The bend axis of a robot's wrist uses this spur gear twice: on a long drive shaft, and on a short cross shaft.

- Both shafts: 30 mm, with a 5 × 5 × 12 key. The gear sits between a circlip and a bearing's inner ring, 16 mm apart.
- That inner ring is 33.8 mm outside. The housing round the bearing stands up to 3 mm proud toward the gear and must not be touched.
- Mates, module 1.5, 20°, at least 12 mm wide: a 32-tooth pinion at 60 mm centres in one place, a 48-tooth gear at 72 mm in the other.
- 8 N m at peak, 3,330 rpm, in grease.
- Flanks can't be ground.
- 2,000 a year.

Both centre distances ask for the same wheel: 2 × 60 / 1.5 − 32 = 48 teeth, and 2 × 72 / 1.5 − 48 = 48. One part serves both places.

The tooth force is 8 / 0.036 = 222 N. On 12 mm of face that bends the teeth by about 31 MPa, so strength is ample. At 12.6 m/s wear counts more: the gear is hobbed from 16MnCr5 and case hardened, and the bore is ground afterwards to run true.

The teeth fill the first 12 mm. A hub takes up the other 4 mm, which keeps the wheel 1 mm clear of the proud housing. The hub is only 33.5 mm across, so it presses on the inner ring alone.

Its wall is 1.75 mm and the keyway is 2.3 mm deep, so the broach cuts right through it. The hub only passes axial force; the key bears in the toothed disc.

The model, in CadQuery:

```python
"""B gear."""

import math
import cadquery as cq

KEY_WIDTH, KEY_DEPTH = 5, 2.3  # DIN 6885: in the hub
LEAD_IN = 0.5
BACKLASH = 0.12
HUB_L = 16
FACE = 12
WRIST_MODULE = 1.5
COUNT = 48
BORE = 30
HUB = 33.5


def polar(radius, angle):
    return (radius * math.cos(math.radians(angle)), radius * math.sin(math.radians(angle)))


def tip_d(count):
    return WRIST_MODULE * (count + 2)


def half_tooth(module, count, r):
    """Half the angle, in degrees, that a 20 degree involute tooth takes up at radius r."""
    pressure = math.radians(20)
    here = math.acos(min(1, module * count / 2 * math.cos(pressure) / r))
    return math.degrees((math.pi / 2 - BACKLASH / 2 / module) / count + math.tan(pressure) - pressure - math.tan(here) + here)


def turn():
    """The blank, with a lead-in on every edge that stands out."""
    tip, hub, bore = tip_d(COUNT) / 2, HUB / 2, BORE / 2
    return (
        cq.Workplane("XZ")
        .polyline([
            (tip - LEAD_IN, 0),
            (tip, LEAD_IN),
            (tip, FACE - LEAD_IN),
            (tip - LEAD_IN, FACE),
            (hub, FACE),
            (hub, HUB_L - LEAD_IN),
            (hub - LEAD_IN, HUB_L),
            (bore + LEAD_IN, HUB_L),
            (bore, HUB_L - LEAD_IN),
            (bore, LEAD_IN),
            (bore + LEAD_IN, 0),
        ])
        .close()
        .revolve(360, (0, 0), (0, 1))
    )


def tooth_spaces(module, count):
    """The spaces between spur teeth, the first of the teeth on +x."""
    pitch_r, gap = module * count / 2, 180 / count
    root, tip = pitch_r - 1.25 * module, pitch_r + 1.05 * module
    radii = [root, 0.6 * root + 0.4 * tip, tip]
    right, left = [[polar(r, gap + side * (gap - half_tooth(module, count, r))) for r in radii] for side in (-1, 1)]
    space = (
        cq.Workplane("XY")
        .moveTo(*right[0])
        .threePointArc(right[1], right[2])
        .lineTo(*polar(tip + module, gap))
        .lineTo(*left[2])
        .threePointArc(left[1], left[0])
        .close()
        .extrude(FACE)
        .val()
    )
    return cq.Workplane("XY").polarArray(0, 0, 360, count).eachpoint(lambda loc: space.moved(loc))


# A thin hub is cut right through by the keyway.
keyway = cq.Workplane("XY").box(BORE / 2 + KEY_DEPTH, KEY_WIDTH, HUB_L, centered=(False, True, False))

result = turn().cut(tooth_spaces(WRIST_MODULE, COUNT)).cut(keyway)
```
